Inside each tail panel of a drone, three equal ribs stand between the end ribs and keep the skins in shape; with two panels that makes 360 ribs a year. The panel has a symmetric section, 315 mm chord and 13% thick. Its skins are 0.6 mm plastic lined with 3 mm of foam core, and the rib is glued to the core's inner face. Measured aft from the leading edge, a carbon tube spar 22 mm across passes through at 70 mm, on the chord line, and the front of a 4 mm plywood spar for the control surface stands at 219 mm. Two servo leads 2.5 mm thick run along the panel about 114 mm aft. Each rib passes about 70 N of air load to the tube.

For 70 N, 3 mm plywood is ample, and a laser cuts all 360 from sheet without tooling.

The outline lies 3.85 mm inside the outer face: skin, core and their glue lines. It starts about 20 mm behind the leading edge and butts against the rear spar with 0.1 mm to spare, so it is about 200 mm long.

The tube's hole is 22.2 mm, a sliding fit that leaves room for glue. Behind it one long window, from 90 to 189 mm aft, saves weight and lets the servo leads through. It leaves a rim about 6 mm deep under each core and 9 mm beside the tube's hole, where the load goes in.

The model, in CadQuery:

```python
"""Tail rib."""

import math
import cadquery as cq

BOND = 0.15  # glue line between a shell and what is bonded into it
RIM = 0.09  # half the glue line between two half shells
SLOT_PLAY = 0.1  # each side of a tenon
FOIL_WALL = 0.6
TAIL_CORE = 3
CORE_GLUE = 0.1
CORE_START = 7
CORE_LAST = 27
RIB_T = 3
REAR_SPAR_T = 4
TAIL_CHORD = 315
TAIL_THICK = 0.13
TAIL_SPAR_X = -70
TAIL_SPAR_D = 22
TAIL_LEAD_X = -98
FLAP_CHORD = 78
FLAP_SPAR = 14


def steps(a, b, count):
    return [a + (b - a) * k / count for k in range(count + 1)]


def fair(rows, x):
    """The height at x on a curve that passes through the rows and never overshoots them."""
    k = sum(r[0] <= x for r in rows) - 1

    def rate(i):
        return (rows[i + 1][1] - rows[i][1]) / (rows[i + 1][0] - rows[i][0])

    def slope(i):
        p, q = rate(i - 1), rate(i)
        return 2 * p * q / (p + q) if p * q > 0 else 0

    h = rows[k + 1][0] - rows[k][0]
    s = (x - rows[k][0]) / h
    return ((1 + 2 * s) * (1 - s) ** 2 * rows[k][1] + s * (1 - s) ** 2 * h * slope(k)
            + s * s * (3 - 2 * s) * rows[k + 1][1] + s * s * (s - 1) * h * slope(k + 1))


def tail_foil(inset):
    """(x, z) from the leading to the trailing edge, so far inside the upper face."""
    def outer(s):
        u = s * s
        half = 5 * TAIL_THICK * (0.2969 * s - 0.126 * u - 0.3516 * u ** 2 + 0.2843 * u ** 3 - 0.1036 * u ** 4)
        return cq.Vector(-u * TAIL_CHORD, TAIL_CHORD * half + u * (FOIL_WALL + RIM))

    points = []
    for s in steps(0, 1, 28):
        along = (outer(s + 1e-5) - outer(s - 1e-5)).normalized()
        at = outer(s) + cq.Vector(-along.y, along.x) * inset
        points.append((at.x, at.y))
    return points


def mirrored(points):
    """The same points on the lower side, in reverse order."""
    return [(x, -z) for x, z in reversed(points)]


spar = FLAP_CHORD - TAIL_CHORD + FLAP_SPAR + REAR_SPAR_T

# The rib's section, between the two cores
top = tail_foil(FOIL_WALL + CORE_GLUE + TAIL_CORE + BOND)[CORE_START:CORE_LAST]
bottom = mirrored(top)
parameters = list(range(len(top)))

rib = (
    cq.Workplane("XY")
    .workplane(offset=-RIB_T / 2)
    .spline(top, parameters=parameters)
    .lineTo(*bottom[0])
    .spline(bottom, parameters=parameters)
    .close()
    .moveTo(TAIL_SPAR_X, 0)
    .circle(TAIL_SPAR_D / 2 + SLOT_PLAY)
    .extrude(RIB_T)
)

# Lightening hole, its long sides rounded at the middle
front, rear = TAIL_LEAD_X + 8, spar + 30
margin = 6 + TAIL_CORE
inner = tail_foil(FOIL_WALL + BOND)[::-1]
first, middle, last = (cq.Vector(x, fair(inner, x) - margin) for x in (front, (front + rear) / 2, rear))
forward, backward = (first - middle).normalized(), (last - middle).normalized()
reach = 150 / math.tan(forward.getAngle(backward) / 2)
upper = [(p.x, p.y) for p in (first, middle + forward * reach, middle + backward * reach, last)]
lower = mirrored(upper)

lightening = (
    cq.Workplane("XY")
    .workplane(offset=-RIB_T)
    .moveTo(*upper[0])
    .lineTo(*upper[1])
    .tangentArcPoint(upper[2], relative=False)
    .lineTo(*upper[3])
    .lineTo(*lower[0])
    .lineTo(*lower[1])
    .tangentArcPoint(lower[2], relative=False)
    .lineTo(*lower[3])
    .close()
    .extrude(2 * RIB_T)
    .edges("|Z and (<X or >X)")
    .fillet(4)
)

# The rib ends at the rear spar
behind = (
    cq.Workplane("XY")
    .box(100, 80, 2 * RIB_T, centered=(False, True, True))
    .translate((spar + SLOT_PLAY - 100, 0, 0))
)

result = rib.cut(lightening).cut(behind)
```
